The rear cover of a servo motor is also the face that bolts to the machine. z counts from the motor's output face, x toward its sockets; mm.
- Machine: face at z 29, locating socket 49, open toward +x. Four M2.5 screws on a 20 square pull 1,400 N each into 5 mm posts that end at z 28.
- Motor body: rim at z 21, with a centring spigot 45.94 across and 1 high, broken by a gap 16 wide at each of the two M2 screws.
- Two countersunk M2 x 10 screws at y ±21.5, heads 4 across, tips at z 18.5.
- Board: 45 across, z 24.6 to 25.8, cut back to a radius of 2.7 round each M2 screw, the corners this leaves rounded 2, with a tab 18.4 wide reaching x 22.8. Plugs enter its sockets from +x.
- Address switch: 5.4 x 6.9 at (-9, 0), top at z 28.1, to be set from outside.
- 17 W of heat passes to the machine.

With 17 W to pass on, the whole rear face should touch the machine, so the cover is aluminium with a flat floor. It is turned from 6061-T6 bar and then milled. Rim and floor both seat on the motor body, so they are turned in one chucking; otherwise the screws would bend one to meet the other.

The posts set the floor at 1 mm. The machine's screws pass through 2.7 holes and squeeze it between post and bracket, so it isn't bent. The wall is 1.5, from a 46 bore to the 49 locating diameter.

Two bosses, 4.4 across and blended into the wall, carry the M2 screws, whose heads sit 0.5 below the face. A notch 20 wide lets the plugs in and takes the board's tab, so the cover fits only one way round. The switch stands 0.1 above the floor's inner face, inside a 7.4 x 8.4 window, and stays 0.9 below the mounting face.

The part in build123d (millimetres):

```python
"""Cover."""

from build123d import *

FLANGE_REAR = 21
COVER_D = 49
MOTOR_L = 29
EDGE = 0.5  # chamfer of the rear face, round its rim, notch and mounting holes
SEAM = 0.1  # edge break on each side of a seam
LEAD_IN = 0.3
COVER_BORE = 46
MOUNT_SQUARE = 20
COVER_FLOOR = MOTOR_L - 1
COVER_SCREW_PCD, COVER_SCREW_SUNK = 43, 0.5
COVER_SCREW_HEAD = 4
SCREW_CLEARANCE, MOUNT_CLEARANCE = 2.2, 2.7
BOSS_D, BOSS_BLEND = 4.4, 2.5
NOTCH_W, NOTCH_X, NOTCH_CORNER = 20, 19, 2
WINDOW_X, WINDOW_Y, WINDOW_CORNER = 7.4, 8.4, 2
SWITCH_AT = (-9, 0)
ON_FLOOR = (Align.CENTER, Align.CENTER, Align.MIN)


def square(side):
    return [(i * side / 2, j * side / 2) for i, j in ((1, 1), (-1, 1), (-1, -1), (1, -1))]


POSTS = square(MOUNT_SQUARE)
COVER_SCREWS = [(0, COVER_SCREW_PCD / 2), (0, -COVER_SCREW_PCD / 2)]


def half_section(corners):
    """The section of a turned piece, from corners (diameter, z) or (diameter, z, chamfer)."""
    with BuildSketch(Plane.XZ) as section:
        Polygon(*[(c[0] / 2, c[1]) for c in corners], align=None)
        for d, z, size in (c for c in corners if len(c) == 3):
            chamfer(section.vertices().sort_by_distance((d / 2, z, 0))[0], size)
    return section.sketch


def cover_room(inset=0):
    """The outline of the cover's inside, round its two screw bosses."""
    with BuildSketch() as room:
        Circle(COVER_BORE / 2 - inset)
        with Locations(*COVER_SCREWS):
            Circle(BOSS_D / 2 + inset, mode=Mode.SUBTRACT)
        fillet([v for v in room.vertices() if abs(v.Y) > COVER_SCREW_PCD / 2 and abs(v.X) > BOSS_D / 4], BOSS_BLEND - inset)
    return room.sketch


with BuildPart() as cover:
    revolve(half_section([(0, FLANGE_REAR), (COVER_D, FLANGE_REAR, SEAM), (COVER_D, MOTOR_L, EDGE), (0, MOTOR_L)]), Axis.Z)
    extrude(Pos(Z=FLANGE_REAR) * cover_room(), amount=COVER_FLOOR - FLANGE_REAR, mode=Mode.SUBTRACT)
    chamfer(cover.faces().sort_by(Axis.Z)[0].inner_wires()[0].edges(), LEAD_IN)
    with BuildSketch(Plane.XY.offset(FLANGE_REAR)):
        with Locations((NOTCH_X, 0)):
            RectangleRounded(NOTCH_W, NOTCH_W, NOTCH_CORNER, align=(Align.MIN, Align.CENTER))  # for the plugs
        with Locations(SWITCH_AT):
            RectangleRounded(WINDOW_X, WINDOW_Y, WINDOW_CORNER)  # over the address switch
    extrude(amount=MOTOR_L, mode=Mode.SUBTRACT)
    for z, wider in ((MOTOR_L - EDGE, 0), (MOTOR_L, EDGE)):  # the face's chamfer runs on round the notch
        with BuildSketch(Plane.XY.offset(z)):
            with Locations((NOTCH_X + NOTCH_W / 2, 0)):
                RectangleRounded(NOTCH_W + 2 * wider, NOTCH_W + 2 * wider, NOTCH_CORNER + wider)
    loft(ruled=True, mode=Mode.SUBTRACT)
    with Locations(*[(x, y, MOTOR_L) for x, y in POSTS]):
        CounterSinkHole(MOUNT_CLEARANCE / 2, MOUNT_CLEARANCE / 2 + EDGE, MOTOR_L - COVER_FLOOR, 90)
    with Locations(*[(x, y, MOTOR_L - COVER_SCREW_SUNK) for x, y in COVER_SCREWS]):
        Cylinder(COVER_SCREW_HEAD / 2, COVER_SCREW_SUNK, align=ON_FLOOR, mode=Mode.SUBTRACT)
        CounterSinkHole(SCREW_CLEARANCE / 2, COVER_SCREW_HEAD / 2, MOTOR_L - FLANGE_REAR, 90)

result = cover.part
```
